A flat bronze link pulls a prosthetic finger shut, and it needs a bearing where it meets the finger. The link is 2 mm thick, with an eye reamed to 3.5 mm. The finger is a fork, 10.2 mm wide inside, with a hardened 2 mm pin pressed through both walls. The link has to stay in the middle of the fork.

The joint swings through about a quarter turn, slowly, up to a thousand times a day. A heavy bag puts about 660 N through it at rest, and the link itself lets go at 1250 N at most; the bearing should outlive it. Grease is allowed, but nobody will renew it often. We build 800 fingers a year.

A 2 mm pin running straight in a 2 mm link would see 660 / (2 x 2) = 165 MPa. The fork is 10.2 mm wide, so I use that width: a bush 10 mm long brings the mean pressure down to 33 MPa, and to 63 MPa when the link breaks. Phosphor bronze bears that against a hardened pin with little grease. Bending across the fork is the tighter case when the link breaks, so bush and pin should be checked when a new link goes in.

The length also centres the link, with 0.2 mm of side play in all. To set the link in the middle, the bush has a head 4 mm long and 4.6 mm across. Pressed in until the head meets the link, it stands out by 4 mm on both sides, so assembly needs no gauge.

The seat is 3.52 mm for a light press in the eye, with a small taper at its leading end. The bore is reamed to 2.03 mm so that the pin runs free. It is a plain turned part from rod.

CAD program (build123d, mm):

```python
"""Clevis bush."""

import cmath
import math
from functools import cache
from build123d import *

LEAD_IN, RUN, PRESS = 0.3, 0.03, 0.02
CLEVIS_T = 2
PIN_D = 2
PIN_BUSH_D = 3.5
BUSH_W = 10
EYE_LEAD_IN = 0.2
BUSH_HEAD = 1.1


def polygon(*points):
    """A face through corners (u, v), or (u, v, radius) where the corner is rounded."""
    spots, runs = [complex(*p[:2]) for p in points], []
    for before, here, after, p in zip(spots[-1:] + spots, spots, spots[1:] + spots[:1], points):
        a, b, r = (before - here) / abs(before - here), (after - here) / abs(after - here), p[2] if len(p) > 2 else 0
        half = abs(cmath.phase(b / a)) / 2
        runs.append((here + a * r / math.tan(half), here + (a + b) / abs(a + b) * r * (1 / math.sin(half) - 1), here + b * r / math.tan(half)) if r else (here,))
    return joined(runs)


def joined(runs):
    runs = [[Vector(p.real, p.imag) for p in run] for run in runs]
    edges = [Edge.make_three_point_arc(*run) for run in runs if len(run) == 3]
    edges += [Edge.make_line(a[-1], b[0]) for a, b in zip(runs, runs[1:] + runs[:1]) if (a[-1] - b[0]).length > 1e-6]
    return Face(Wire(edges))


def lathe(*profile):
    """Revolves corners (diameter, z) about Z, in the part that is being built."""
    revolve(Plane.XZ * polygon(*((d / 2, z) for d, z in profile)), Axis.Z)


def headed_bush(bore, d, length, eye, press):
    """Pressed into an eye of that width until its head meets it, it stands out equally on both sides."""
    head, seat = (length - eye) / 2, d + press
    with BuildPart() as bush:
        lathe((bore, 0), (d + BUSH_HEAD, 0), (d + BUSH_HEAD, head), (seat, head), (seat, length - LEAD_IN), (seat - 2 * EYE_LEAD_IN, length), (bore, length))
    return bush.part


@cache
def make_clevis_bush():
    return headed_bush(PIN_D + RUN, PIN_BUSH_D, BUSH_W, CLEVIS_T, PRESS)


result = make_clevis_bush()
```
